All the switchgear of a motor starter stands on one panel that must come out of its steel box as a unit, 1,500 a year. Taking x from the cover's left end, z from its bottom edge and depth from its front face, the panel's front lies 96 deep; the box offers its top wall (underside z 221.5, M5 screws at x 37, depth 107 and x 217, depth 112) and its back wall (depth 140.5, M4 studs at x 45, 267 and 489, z 13.5), while an earth screw and a contact finger hang from the top wall between x 86 and 123, down to z 203. Nearer the front, in the panel's way in and out, a rib stands 2.5 down from the top wall at x 51 to 65 and a 3/4 inch conduit comes through it at x 471, depth 45. M4 screws from the front hold the switch (x 43 and 147, z 79 and 173), fuses (256; 133 and 197), contactor (364.5, 183; 459.5, 117), relay (368 and 472; 93) and earth leads (167, 188; 488, 150; 490, 115); three 20 mm grommets sit at x 65, 95 and 125, z 42, and the switch's crank lands on the panel at x 34 to 37 and presses with up to 140 N.

The panel has to carry the apparatus, conduct to earth and leave room behind for the line leads. It is 2 mm galvanised sheet, punched on a turret and flanged. The zinc stays bare, so earth screws make contact without scraping paint.

- **Top:** a flange lies under the top wall and takes the two M5 screws. Flange and panel are cut away above z 200 from x 44 to 200, to pass the rib, earth screw and finger, and from x 440 to the right edge at 503, to pass the conduit.
- **Bottom:** a leg steps back to the rear wall and ends in a toe that points down, so its three nuts can be reached from the front. The toe's slots are 6 mm high, which lets the screws draw the flange up to the top wall.
- **Threads:** nobody can hold a nut behind the panel. Each screw has a drawn, tapped collar 3.7 mm long, which gives M4 five turns where bare sheet gives under three.
- **Left edge:** it is at x 30.5, so the crank lands on the sheet.

CAD program (CadQuery, mm):

```python
"""Pan. x is as in the brief, y is the brief's z, and z = 0 is the panel's front face, 96 deep, with z toward the front."""

import cadquery as cq

SKIN = 1.5
PAN_T = 2
BEND_R = 2
M4_CLEAR = 4.5
TOP = 223
BACK = 142
PAN_Y, PAN_BACK, PAN_LEFT, PAN_RIGHT, PAN_LEG, PAN_TOE = 96, 135, 30.5, 503, 24, 7
PAN_GAPS, PAN_GAP_Z = [(44, 200), (440, PAN_RIGHT)], 200  # its top flange passes rib, earth screw, finger and conduit
PAN_SCREWS, PAN_STUDS, PAN_SLOT = [(37, 107), (217, 112)], [(x, 13.5) for x in (45, 267, 489)], 6  # studs
BOND_AT, EARTH_AT, STRAP_AT, COLLAR_H = (167, 188), (488, 150), (490, 115), 1.7  # earth screws in the pan for box, motor and cover
AXIS = (66, 141)
SWITCH_X = 95
POLES = (-30, 0, 30)
SWITCH_SCREWS = [(x, y) for x in (-52, 52) for y in (-62, 32)]
GROMMET_Z = 42
GROMMET_HOLE = 20
FUSE_AT = (256, 165)
FUSE_SCREWS = [(-32, 0), (32, 0)]
STARTER_X = 412
CONTACTOR_Z = 150
TERMINAL_Y = 31
CONTACTOR_SCREWS = [(-47.5, 33), (47.5, -33)]
LINK_PITCH, HEATER_Y = 18, 20
RELAY_SCREWS = [(-44, 12), (60, 12)]


def shifted(points, by):
    return [(x + by[0], y + by[1]) for x, y in points]


RELAY_Z = CONTACTOR_Z - TERMINAL_Y - LINK_PITCH - HEATER_Y
GROMMETS = [(SWITCH_X + x, GROMMET_Z) for x in POLES]
PAN_TAPS = (shifted(SWITCH_SCREWS, (SWITCH_X, AXIS[1])) + [(FUSE_AT[0] + y, FUSE_AT[1] - x) for x, y in FUSE_SCREWS]
            + shifted(CONTACTOR_SCREWS, (STARTER_X, CONTACTOR_Z)) + shifted(RELAY_SCREWS, (STARTER_X, RELAY_Z)) + [BOND_AT, EARTH_AT, STRAP_AT])
FLANGE_TAPS = [(x, PAN_Y - y) for x, y in PAN_SCREWS]


def span(x, y, z):
    """A box between pairs of coordinates."""
    return (cq.Workplane("XY", origin=(x[0], y[0], z[0]))
            .box(x[1] - x[0], y[1] - y[0], z[1] - z[0], centered=False))


high, depth, foot = TOP - SKIN, PAN_Y - PAN_BACK, PAN_Y - BACK + SKIN
leg_in, leg_out = PAN_LEG - PAN_T / 2, PAN_LEG + PAN_T / 2

# bent strip, drawn with sharp corners and then rounded at the bends
pan = (
    cq.Workplane("YZ", origin=(PAN_LEFT, 0, 0))
    .polyline([
        (PAN_TOE, foot), (leg_out, foot), (leg_out, -PAN_T), (high - PAN_T, -PAN_T), (high - PAN_T, depth),
        (high, depth), (high, 0), (leg_in, 0), (leg_in, foot + PAN_T), (PAN_TOE, foot + PAN_T),
    ])
    .close()
    .extrude(PAN_RIGHT - PAN_LEFT)
)
for radius, corners in (
    (BEND_R, [(leg_in, foot + PAN_T), (leg_out, -PAN_T), (high - PAN_T, -PAN_T)]),
    (BEND_R + PAN_T, [(leg_out, foot), (leg_in, 0), (high, 0)]),
):
    for y, z in corners:
        corner = ((PAN_LEFT + PAN_RIGHT) / 2, y, z)
        pan = pan.edges(cq.selectors.NearestToPointSelector(corner)).fillet(radius)

for gap in PAN_GAPS:
    pan = pan.cut(span(gap, (PAN_GAP_Z, TOP), (depth, 0)))

# tapped collars
web = cq.Workplane("XY")
flange = cq.Workplane("XZ", origin=(0, high, 0))
for plane, d, places, length in (
    (web, 4, PAN_TAPS, -(PAN_T + COLLAR_H)),
    (flange, 5, FLANGE_TAPS, PAN_T + COLLAR_H),
):
    pan = pan.union(plane.pushPoints(places).circle((d + PAN_T) / 2).extrude(length))
    pan = pan.cut(plane.pushPoints(places).circle(d / 2).extrude(length))

pan = pan.cut(web.pushPoints(GROMMETS).circle(GROMMET_HOLE / 2).extrude(-PAN_T))
pan = pan.cut(
    cq.Workplane("XY", origin=(0, 0, foot))
    .pushPoints(PAN_STUDS)
    .slot2D(PAN_SLOT, M4_CLEAR, 90)
    .extrude(PAN_T)
)

result = pan
```
